Cover for the left wheel box of a floor robot. It holds down the swinging wheel drive and keeps floor dirt from the electronics. Datum: robot centre on the floor; x right, y forward, z up.

- Chassis rim at z 24, with drilled pegs 4.6 x 1.2 mm for ST2.9 screws at (−77.2, −25), (−93, 47), (−111, −27).
- Tyre: 65 mm, x −85 to −101, axis at y 5, z 32.5.
- Drive case: x −102.5 to −119.5, top at z 55.3, y −1 to 46.5. It swings down 20° on a 3 x 28 mm pin at y 47, z 24, x −97 to −125, half sunk in the chassis.
- Coil spring, 8.6 mm inside, on the case at (−111, 5), 13.7 mm long.
- Two motor leads leave forward.

Ceiling: z 72. The case must stop in the raised position given here. Worst load: 21 N up at the tyre. 100,000 a year.

The hood covers the box, holds the pin and stops the drive, so one ABS moulding does all three. Its inner roof is at z 69, which gives the spring its length, and a 1.6 mm roof stays under the ceiling.

A rib at y 22 reaches down to z 55.3 and meets the case. The tyre's 21 N act 42 mm from the pin and the rib 25 mm. With the spring's 5.8 N taken off, the rib sees 15.2 x 42 / 25 = 26 N. A short return at its end stiffens it.

Half-round seats close over the pin. The front wall steps in beside the case so that a screw stands 4 mm from the pin's end. The spring's spigot is pointed, because the hood goes on blind over a loose spring.

Three ears, 3 mm thick, fit over the pegs. The slot for the leads is open at its lower edge, so the core forms it without a slide. Left open, it would be a hole 10 x 28 mm round two thin leads, and floor dirt could pass through it to the electronics. So a self-adhesive foam pad, 16 x 30 x 1.5 mm, is stuck over it on the inside of the wall, from z 23 to 53, before the hood goes on. The pad is slit 28 mm up its middle from below: the leads enter the slit as the hood comes down, and slide in it as the drive swings. It laps the hood's wall by 2.6 mm or more at each side and 1 mm at the top, and its foot laps the wall of the box by 1 mm. At this thickness it stays 0.5 mm clear of the case's lug round the pin, which reaches y 51.

The model, in FreeCAD:

```python
"""Left wheel hood."""

import math
import FreeCAD as App
import Part
from FreeCAD import Vector

DRAFT = 0.6
WALL = 2
THIN = 1.6  # wall of the small mouldings
BIG_CLEAR = 3.2
BIG_BOSS = 6
BIG_SPIGOT = 4.6
SPIGOT_HIGH = 1.2
SPIGOT_PLAY = 0.15
BODY_R = 150
FLANGE_Z = 22
SEAM_Z = FLANGE_Z + WALL
WHEEL_D = 65
AXLE_Y = 5
AXLE_Z = WHEEL_D / 2
CASE_X = 111
CASE_HALF = 8.5
PIVOT_Y = 47
PIVOT_D = 3
PIVOT_LONG = 28
PIVOT_X, PIVOT_FLOAT, PIVOT_SEAT = CASE_X - PIVOT_LONG / 2, 0.3, 5.6  # the seat takes the longest pin to ISO 2338
OPENING_X, OPENING_Y, OPENING_STEP, HOOD_Y, HOOD_Z = (83.5, 121.3), (-33, 40), (102.3, -20.5), 53, 69
HOOD_WALL, HOOD_EAR, HOOD_STEP_X, HOOD_SCREWS = 1.8, 3, 101, ((77.2, -25), (93, PIVOT_Y), (CASE_X, -27))
WORM_MODULE = 0.6
WORM_PITCH_R = 3
WORM_WHEEL_TEETH = 20
MOTOR_V = WORM_PITCH_R + WORM_MODULE * WORM_WHEEL_TEETH / 2
POD_HALF = 13.8
SPRING_Z = AXLE_Z + MOTOR_V + POD_HALF
SPRING_GUIDE = 7.5
UP_STOP_Y = 22


def polygon(*points):
    return Part.makePolygon([Vector(*p) for p in points + points[:1]])


def prism(outline, grow, z0, z1):
    """The solid that has this outline at z0 and narrows by the draft toward z1."""
    inset = abs(z1 - z0) * math.tan(math.radians(DRAFT))
    return Part.makeLoft([outline(grow, z0), outline(grow - inset, z1)], True, True)


def holes(spots, d, z0, z1):
    return [Part.makeCylinder(d / 2, z1 - z0, Vector(x, y, z0)) for x, y in spots]


def sockets(spots, spigot, mouth):
    """Counterbores for the spigots of the piece below."""
    return holes(spots, spigot + SPIGOT_PLAY, mouth, mouth + SPIGOT_HIGH + 0.1)


def across(section, x0, x1):
    """The solid of a section (y, z) from x0 to x1."""
    return Part.Face(polygon(*[(x0, y, z) for y, z in section])).extrude(Vector(x1 - x0, 0, 0))


def hood_outline(grow, z):
    """The front steps in beside the gear case, so that a screw stands next to the pivot."""
    (x0, x1), (y0, y1), (step_x, step_y) = OPENING_X, OPENING_Y, OPENING_STEP
    return polygon(
        (x0 - grow, y0 - grow, z),
        (step_x + grow, y0 - grow, z),
        (step_x + grow, step_y - grow, z),
        (x1 + grow, step_y - grow, z),
        (x1 + grow, HOOD_Y + grow, z),
        (HOOD_STEP_X - grow, HOOD_Y + grow, z),
        (HOOD_STEP_X - grow, y1 + grow, z),
        (x0 - grow, y1 + grow, z),
    )


def pivot_seat():
    return Part.makeCylinder(PIVOT_D / 2, PIVOT_LONG + 2 * PIVOT_FLOAT, Vector(PIVOT_X - PIVOT_FLOAT, PIVOT_Y, SEAM_Z), Vector(1, 0, 0))


def pivot_block(way, inner):
    """Plan of the block round one end of the pivot pin, rounded at its outer corners."""
    def outline(grow, z):
        near = inner - way * grow
        far = CASE_X + way * ((PIVOT_LONG + 2 * PIVOT_FLOAT + 2.4) / 2 + grow)
        half = PIVOT_SEAT / 2 + grow
        corner = 1.5 + grow
        bend = far - way * corner
        middle = corner * math.sqrt(0.5)
        y0, y1 = PIVOT_Y - half, PIVOT_Y + half
        a, b = Vector(near, y0, z), Vector(bend, y0, z)
        c, d = Vector(far, y0 + corner, z), Vector(far, y1 - corner, z)
        e, f = Vector(bend, y1, z), Vector(near, y1, z)
        return Part.Wire([
            Part.LineSegment(a, b).toShape(),
            Part.Arc(b, Vector(bend + way * middle, y0 + corner - middle, z), c).toShape(),
            Part.LineSegment(c, d).toShape(),
            Part.Arc(d, Vector(bend + way * middle, y1 - corner + middle, z), e).toShape(),
            Part.LineSegment(e, f).toShape(),
            Part.LineSegment(f, a).toShape(),
        ])
    return outline


def up_stop(grow, z):
    x0, x1, x2 = CASE_X - CASE_HALF - grow, CASE_X - CASE_HALF + THIN + grow, CASE_X + CASE_HALF + 2.2 + grow
    thin, wide = 0.8 + grow, 4 + grow
    return polygon(
        (x0, UP_STOP_Y - wide, z),
        (x1, UP_STOP_Y - wide, z),
        (x1, UP_STOP_Y - thin, z),
        (x2, UP_STOP_Y - thin, z),
        (x2, UP_STOP_Y + thin, z),
        (x1, UP_STOP_Y + thin, z),
        (x1, UP_STOP_Y + wide, z),
        (x0, UP_STOP_Y + wide, z),
    )


def hood_wire_slot():
    y = HOOD_Y - 2
    section = polygon((CASE_X - 5.4, y, SEAM_Z - 1), (CASE_X + 5.4, y, SEAM_Z - 1), (CASE_X + 5, y, 52), (CASE_X - 5, y, 52))
    return Part.Face(section).extrude(Vector(0, 6, 0))


def make_right_wheel_hood():
    def slopes(grow):
        return [across(((y, 38 + grow), (y + way * 40, 78 + grow), (y, 78 + grow)), 0, BODY_R) for y, way in ((-45, 1), (68.5, -1))]

    ears = []
    for (x, y), turn, long in zip(HOOD_SCREWS, (0, 0, 90), (5.6, 7, 5.6)):
        ear = Part.makeCylinder(3.7, HOOD_EAR).fuse(Part.makeBox(long, 7.4, HOOD_EAR, Vector(0, -3.7, 0)))
        ear.Placement = App.Placement(Vector(x, y, SEAM_Z), App.Rotation(Vector(0, 0, 1), turn))
        ears.append(ear)

    block_top = SEAM_Z + PIVOT_D / 2 + HOOD_EAR
    blocks = [prism(pivot_block(way, inner), 0, SEAM_Z, block_top) for way, inner in ((-1, HOOD_STEP_X - 1), (1, OPENING_X[1] + 1))]
    hood = prism(hood_outline, HOOD_WALL, SEAM_Z, HOOD_Z + THIN).multiFuse(ears + blocks).removeSplitter()
    hood = hood.cut(prism(hood_outline, 0, SEAM_Z, HOOD_Z).cut(slopes(0)))

    # Spring spigot and upper stop
    spigot = Part.Face(polygon(
        (0, 0, 0),
        (3.9, 0, 0),
        (3.8, 0, 5 - SPRING_GUIDE),
        (1.5, 0, -SPRING_GUIDE),
        (0, 0, -SPRING_GUIDE),
    )).revolve(Vector(0, 0, 0), Vector(0, 0, 1), 360)
    hood = hood.fuse(spigot.translated(Vector(CASE_X, AXLE_Y, HOOD_Z))).removeSplitter()
    deep = THIN + SPRING_GUIDE / 2
    hood = hood.cut(Part.makeCone(2.3, 2.3 - deep * math.tan(math.radians(DRAFT)), deep, Vector(CASE_X, AXLE_Y, HOOD_Z + THIN), Vector(0, 0, -1)))
    hood = hood.fuse(prism(up_stop, 0, HOOD_Z, SPRING_Z)).removeSplitter()

    hood = hood.cut(pivot_seat())
    hood = hood.cut(slopes(THIN * math.sqrt(2)))
    hood = hood.cut(hood_wire_slot())  # a slit foam pad on the inside closes it round the leads
    hood = hood.cut(holes(HOOD_SCREWS, BIG_CLEAR, SEAM_Z, SEAM_Z + HOOD_EAR))
    hood = hood.cut(holes(HOOD_SCREWS, BIG_BOSS, SEAM_Z + HOOD_EAR, SEAM_Z + HOOD_EAR + 2))
    hood = hood.cut(sockets(HOOD_SCREWS, BIG_SPIGOT, SEAM_Z))
    return hood.removeSplitter()


piece = make_right_wheel_hood()

result = piece.mirror(Vector(0, 0, 0), Vector(1, 0, 0))
Part.show(result)
```
